- Hides a tap's cartridge and its nut where the lever's hub is cut away at the back.
- Datum: the lever's pivot, on the tap's axis.
- Housing: flat rim at height 2, from 38 to 46 mm in diameter.
- Nut inside: hexagon 36 mm over its corners, up to height 6; male M30 x 1 neck from 7.5 to 12.
- Lever hub outside: inner radius 21.4 mm. It tips 25 degrees about the pivot and turns 100 degrees about the axis, and must never touch.
- A boss in the hub passes over at height 14 when shut. On lifting, its rear dips to about height 11 and stays less than 12 mm from the axis.
- Splash and cleaners; no load but a hand's.
- 50,000 a year.

Since the hub tips about the pivot, a sphere about the same point keeps one gap at every setting. With a 21 mm radius that gap is at least 0.4 mm. The top is cut off at height 13.5, 0.5 mm under the boss, and is open by 30 mm, so the boss can dip through it.

The shape is thin, round and visible, which suits die-cast zinc, chromed. The wall is 1.5 mm round the nut's hexagon. Above height 8 the metal thickens inwards to hold the M30 x 1 thread, of which about 4 mm meets the neck.

The foot lands on the housing's rim, so the dome is screwed down by hand until it stops. It needs no tool marks or separate fixing.

CAD program (OpenSCAD, mm):

```openscad
// Dome cover.

$fn = 96;

CARTRIDGE_TOP = 35; // height of the collar
POST_PIVOT = CARTRIDGE_TOP - 5;
BODY_TOP = 73;
FLOOR_Z = 41;
PIVOT_Z = FLOOR_Z + POST_PIVOT;
NECK_THREAD = 30;
DOME_R = 21;
DOME_WALL = 1.5;
DOME_FOOT = BODY_TOP - PIVOT_Z;
DOME_TOP = 13.5; // it ends inside the lever's skirt
DOME_THREAD_L = 5.5;
CAST_FILLET = 1;

// The profile's point at height z on a sphere about the pivot.
function on_sphere(radius, z) = [sqrt(pow(radius, 2) - pow(z, 2)), z];

// The angle of that point above the pivot's plane.
function elevation(radius, z) = asin(z / radius);

// Points of an arc from angle a towards angle b, without its last point.
function arc(radius, a, b, centre = [0, 0]) =
    let (n = ceil(abs(b - a) * $fn / 360))
    [for (i = [0 : n - 1])
        let (t = a + (b - a) * i / n)
        centre + radius * [cos(t), sin(t)]];

room_r = DOME_R - DOME_WALL;
room_top = DOME_TOP - DOME_THREAD_L; // for the nut's hexagon
fillet_centre = on_sphere(room_r - CAST_FILLET, room_top - CAST_FILLET);
fillet_end = elevation(room_r - CAST_FILLET, room_top - CAST_FILLET);

module dome() {
    rotate_extrude()
        polygon(concat(
            [[NECK_THREAD / 2, room_top]],
            arc(CAST_FILLET, 90, fillet_end, fillet_centre),
            arc(room_r, fillet_end, elevation(room_r, DOME_FOOT)),
            [on_sphere(room_r, DOME_FOOT)],
            arc(DOME_R, elevation(DOME_R, DOME_FOOT), elevation(DOME_R, DOME_TOP)),
            [on_sphere(DOME_R, DOME_TOP)],
            [[NECK_THREAD / 2, DOME_TOP]]
        ));
}

dome();
```
